A home stepper stands on two round steel tubes, 50.8 mm in outside diameter, and this part closes each tube end and is the foot that touches the floor. The tube is free of other parts for its last 45 mm, and its axis must stay at least 27 mm above the floor. Each foot carries up to about 1,100 N when a heavy user stands on one heel, must neither slip nor mark a hard floor, must stay on when the stepper is lifted, and is needed 400,000 times a year.

The foot has to grip both the tube and the floor, so I mould it in one piece from TPE, which is soft enough for both. It is a closed cup 41 mm long that covers 38 mm of tube.

Its bore is 0.1 mm a side smaller than the tube at the mouth and 0.5 mm smaller at the bottom. It therefore starts easily and tightens as it is pushed home. The end wall is 3 mm thick and covers the tube's sawn edge.

The outside is 58 mm across at the mouth, which puts the tube's axis 29 mm above the floor. A 1 degree taper lets it leave the mould and still leaves 28.3 mm at the closed end. Twenty-four grooves, 1.0 to 1.4 mm deep, run along it and give edges that grip carpet. They widen toward the closed end, where they run out, so the mould needs no slides.

The part in OpenSCAD (millimetres):

```openscad
/* Foot cap. */

$fn = 96;

TUBE_D = 50.8;
FOOT_D = 58;
FOOT_L = 41;
FOOT_END = 3;
FOOT_GROOVES = 24;
FILLET = 2;

r = FOOT_D / 2;
bore = TUBE_D / 2;
draft = 1;

module cap() {
    // centre of the top fillet, tangent to the drafted wall and the end face
    cz = FOOT_L - FILLET;
    cx = r - cz * tan(draft) - FILLET / cos(draft);
    steps = 10;

    rotate_extrude($fn = 144)
        polygon(concat(
            [[bore - 0.1, 0], [r, 0]],
            [for (i = [0 : steps])
                let (a = draft + (90 - draft) * i / steps)
                [cx + FILLET * cos(a), cz + FILLET * sin(a)]],
            [
                [0, FOOT_L],
                [0, FOOT_L - FOOT_END],
                [bore - 0.5, FOOT_L - FOOT_END]
            ]
        ));
}

module groove() {
    translate([0, 0, 1.5])
        rotate([0, -draft, 0])
            cylinder(h = FOOT_L, r1 = 0.9, r2 = 1.3, $fn = 48);
}

module grooves() {
    for (i = [0 : FOOT_GROOVES - 1])
        rotate([0, 0, (180 + 360 * i) / FOOT_GROOVES])
            translate([r - 0.1, 0, 0])
                groove();
}

difference() {
    cap();
    grooves();
}
```
